Every transceiver carries its type and serial number on the belly, where a technician reads them before plugging it in. The module then slides into a metal cage with little clearance, hundreds of thousands of times over the fleet, and the marking mustn't be scraped off or peel.

The housing has a recess for it: 23 x 11.4 mm, corners of 0.8 mm radius, 0.15 mm deep, nickel-plated metal. The surface can reach 70 °C. Printing is done on our own line, just before application. 500,000 a year.

Polyester film stands 70 °C and takes print well, so the label is white self-adhesive PET, die cut from the roll.

At 0.1 mm thick it lies 0.05 mm below the housing's face, and the cage's walls slide over it without touching. The cage's sprung tongue may still rub it, so wear is to be tested.

I cut it to 22.6 x 10.9 mm. That leaves 0.2 mm at each end and 0.25 along each side for placing it, so an edge doesn't climb the recess's wall and lift. The corners have a radius of 1.5 mm, larger than the recess's 0.8, which keeps them clear of its corners and gives no sharp point to start peeling.

The part in OpenSCAD (millimetres):

```openscad
// Label.

$fn = 96;

label = [22.6, 10.9];
label_r = 1.5;
label_t = 0.1;

linear_extrude(height = label_t)
    offset(r = label_r)
        square([label[0] - 2 * label_r, label[1] - 2 * label_r], center = true);
```
